At the nose of a driven tool holder, this part keeps the front spindle bearing in its seat and carries the seal that shuts out coolant and chips. Distances in mm from the head's flat front face, toward the tool.
- Bearing: 42 outside; its ring stands 2.5 proud of the face. Only the outer ring, from 37 outward, may be touched.
- Seal: 30 x 37 x 4, running on the spindle's 30 diameter.
- A rotating collar, diameter 40, begins at 8.5.
- Head: the face lies in a slot 47.2 wide, cut across a drum of 82 diameter. The drum's axis runs along the slot, 27.5 behind the face.
- Fork arms stand 24 to each side of the spindle's axis, along the slot.
- The head's own shoulders take the cutting forces.
- The joint with the head must keep out emulsion too.
- Quantity: 300 a year.

The retainer must press on the bearing and not on the head. Its bearing pocket is therefore only 2.3 mm deep, which leaves a gap of 0.2 mm at the head's face when the bearing has its full width. A bearing of this size may be up to 0.12 mm narrower, and the gap is then still 0.08 mm. With a gap of only 0.1 mm, the retainer would meet the head 0.02 mm before it reached the narrowest ring. A step of 45 mm diameter round the pocket holds an O-ring of 1 mm cord, which has 0.75 mm of height there, or 0.63 mm with the narrowest bearing, and seals the gap.

The pocket fits over the bearing's outer ring and so centres the seal on the spindle. In front of it, a 37 mm bore takes the seal, and a 1 mm lip with a 31 mm hole covers it.

The body is 47 mm square and 7.8 mm thick, which leaves 0.5 mm to the turning collar. Its edges follow the drum, so they stand no prouder than the walls of the slot.

Four M3 countersunk screws go in the corners, where there is metal outside the bearing. Their heads are sunk 0.8 mm, below the curved edge. As the part carries no cutting force, plain C45 is enough. It is milled and blackened.

The model, in build123d:

```python
"""Retainer. The origin is where the spindle's axis meets the drum's, 27.5 behind the head's front face; the tool lies toward -z."""

from math import radians, tan
from build123d import *

EDGE = 0.5
DRILL_POINT = 140
CLEARANCE = {2.5: 2.9, 3: 3.4, 4: 4.5, 5: 5.5, 6: 6.6}
THIN_W = 1.5
THIN_DEPTH = 0.75
CHEEK = 24
B71905 = (25, 42, 9)
NOSE_BRG = -30
DRUM_D = 82
DRUM_PLAY = 0.1
DRUM_CHAMFER = (3, 1.7)
HEAD_FRONT = -27.5
RETAINER_W = 47
RETAINER_FRONT = -35.5
RETAINER_SINK = 0.8
RETAINER_CBORE = 7
RETAINER_SCREWS = [(x, y) for x in (-17.5, 17.5) for y in (-17.5, 17.5)]
NOSE_SEAL, RETAINER_GAP = (30, 37, 4), 0.2  # the retainer clamps even the narrowest outer ring, and an O-ring shuts its gap
UP = (Align.CENTER, Align.CENTER, Align.MIN)
CUT = Mode.SUBTRACT


def turned(outline):
    with BuildPart() as body:
        with BuildSketch(Plane.XZ):
            Polygon(*[(d / 2, z) for d, z in outline], align=None)
        revolve(axis=Axis.Z)
    return body.part


def solid(outline):
    return turned([(0, outline[0][1]), *outline, (0, outline[-1][1])])


def point_length(d):
    return d / 2 / tan(radians(DRILL_POINT / 2))


def bore(places, along, d, depth):
    """Flat-bottomed holes in the piece that is being built."""
    with Locations(*[Plane(p, z_dir=along) for p in places]):
        Cylinder(d / 2, depth, align=UP, mode=CUT)


def drill(places, along, d, depth, sink=0):
    """Holes that end in the drill's point, countersunk to the diameter sink."""
    mouth = [(sink, 0), (d, (sink - d) / 2)] if sink else [(d, 0)]
    hole = turned([(0, 0), *mouth, (d, depth), (0, depth + point_length(d))])
    with Locations(*[Plane(p, z_dir=along) for p in places]):
        add(hole, mode=CUT)


DRUM = [(DRUM_D - 2 * DRUM_CHAMFER[0], -CHEEK), (DRUM_D, DRUM_CHAMFER[1] - CHEEK),
        (DRUM_D, CHEEK - DRUM_PLAY - DRUM_CHAMFER[1]), (DRUM_D - 2 * DRUM_CHAMFER[0], CHEEK - DRUM_PLAY)]
SEAL_FLOOR, RETAINER_BACK = NOSE_BRG - EDGE - NOSE_SEAL[2], HEAD_FRONT - RETAINER_GAP
RETAINER_BORES = [(B71905[1] + 2 * THIN_W, HEAD_FRONT - THIN_DEPTH), (B71905[1], NOSE_BRG), (NOSE_SEAL[1], SEAL_FLOOR), (NOSE_SEAL[0] + 1, RETAINER_FRONT)]

with BuildPart() as retainer:
    with Locations((0, 0, RETAINER_FRONT)):
        Box(RETAINER_W, RETAINER_W, RETAINER_BACK - RETAINER_FRONT, align=UP)
    add(solid(DRUM), rotation=(-90, 0, 0), mode=Mode.INTERSECT)  # its edges follow the drum
    for d, z in RETAINER_BORES:
        bore([(0, 0, z)], (0, 0, 1), d, HEAD_FRONT - z)
    bore([(x, y, RETAINER_FRONT) for x, y in RETAINER_SCREWS], (0, 0, 1), RETAINER_CBORE, RETAINER_SINK)
    drill([(x, y, RETAINER_FRONT + RETAINER_SINK) for x, y in RETAINER_SCREWS], (0, 0, 1), CLEARANCE[3], RETAINER_W, RETAINER_CBORE)

result = retainer.part
```
